The rear end of an underwater lamp closes its barrel, joins it to a hollow side stem, and lets the crew aim the beam about that stem by hand; 40 a year, in sea water at 1.5 MPa. From the crossing of beam and stem axes, the stem has an 18 mm shoulder at 19.5 mm, a 13.9 mm land in to 15.5, then a 12 mm spigot to 6 with a 9.5 x 1.5 O-ring at 8.5 and a groove, 10 mm across at its bottom and 4.4 mm long, centred at 15.5. The 39 mm barrel starts 15 mm ahead with a 32 mm bore for a seal, then an M30 x 1 internal thread from 23 to 32 mm, and two 1.6 mm wires pass from stem to barrel; keep within 30 mm of the beam axis.

The barrel's seat and thread decide the process: the cap is turned from 6061-T6 bar, the stem's seat is then drilled and reamed across it, and the whole is anodised against sea water.

The front spigot is 31.92 mm with a 28 x 2 O-ring, followed by the M30 x 1 thread. The seal sits on the larger diameter, so it never crosses the barrel's thread. It does go on over the cap's own M30 thread, which is covered with tape while the ring is slipped into its groove. The body is 43 mm across and 32 mm long, which leaves 10 mm of metal behind the cross hole for an M4 set screw. That screw enters from the back and bears in the stem's groove: loosened it lets the lamp turn, and the groove still keeps it on.

The cross hole is stepped. It is 14 mm wide where the set screw breaks in and narrows through a 60° cone to 12 mm, so the O-ring passes the screw hole without being cut. A 10 mm bore leads the wires forward.

The model, in CadQuery:

```python
"""Lamp cap. The stub enters from +x."""

import math

import cadquery as cq

GROOVE = {2: (1.5, 2.7)}  # O-ring cord: depth, width, ISO 3601-2
PLAY = 0.08  # off the diameter of a sealed spigot
SEAL_LEAD = 60  # the cone that leads an O-ring into a drilled or milled seat
LAMP_CAP_D, LAMP_CAP_Z, LAMP_SEAT_D, LAMP_THREAD, LAMP_WAY_D = 43, (-17, 15), 32, (30, 1), 10
STUB_D = 18
STUB_SPIGOT = 12
STUB_SEAT = 19.5
STUB_SCREW_X = 15.5
STUB_MOUTH_D, STUB_MOUTH_X = 14, 12.5  # the spigot's O-ring passes the set screw's hole free


def relief(thread):
    return thread[0] - 1.5 * thread[1]


LAMP_SPIGOT_END, LAMP_SEAL_Z = LAMP_CAP_Z[1] + 16, LAMP_CAP_Z[1] + 4

back, front = LAMP_CAP_Z
cap_r = LAMP_CAP_D / 2
spigot_r = (LAMP_SEAT_D - PLAY) / 2
relief_r = relief(LAMP_THREAD) / 2
thread_r = LAMP_THREAD[0] / 2

cap = (
    cq.Workplane("XZ")
    .moveTo(0, back)
    .lineTo(cap_r - 2.5, back)
    .tangentArcPoint((cap_r, back + 2.5), relative=False)
    .lineTo(cap_r, front - 1)
    .lineTo(cap_r - 1, front)
    .lineTo(spigot_r, front)
    .lineTo(spigot_r, front + 7)
    .lineTo(relief_r, front + 7)
    .lineTo(relief_r, front + 9)
    .lineTo(thread_r, front + 9)
    .lineTo(thread_r, LAMP_SPIGOT_END - 0.8)
    .lineTo(thread_r - 0.8, LAMP_SPIGOT_END)
    .lineTo(LAMP_WAY_D / 2, LAMP_SPIGOT_END)
    .lineTo(LAMP_WAY_D / 2, 0)
    .lineTo(0, -3)
    .close()
    .revolve(360, (0, 0, 0), (0, 1, 0))
)

# The groove of a radial O-ring, in the spigot
depth, width = GROOVE[2]
seal_groove = (
    cq.Workplane("XY", origin=(0, 0, LAMP_SEAL_Z - width / 2))
    .circle((LAMP_SEAT_D + 1) / 2)
    .circle(LAMP_SEAT_D / 2 - depth)
    .extrude(width)
)

# The stub's bore, with its lead cone, mouth and seat
lead = (STUB_MOUTH_D - STUB_SPIGOT) / 2 / math.tan(math.radians(SEAL_LEAD / 2))
stub_bore = (
    cq.Workplane("XY")
    .polyline([
        (-2, 0),
        (-2, STUB_SPIGOT / 2),
        (STUB_MOUTH_X - lead, STUB_SPIGOT / 2),
        (STUB_MOUTH_X, STUB_MOUTH_D / 2),
        (STUB_SEAT, STUB_MOUTH_D / 2),
        (STUB_SEAT, STUB_D / 2 + 0.25),
        (cap_r + 2, STUB_D / 2 + 0.25),
        (cap_r + 2, 0),
    ])
    .close()
    .revolve(360, (0, 0, 0), (1, 0, 0))
)

screw_hole = cq.Workplane("XY", origin=(STUB_SCREW_X, 0, back)).circle(4 / 2).extrude(-back)

result = cap.cut(seal_groove).cut(stub_bore).cut(screw_hole)
```
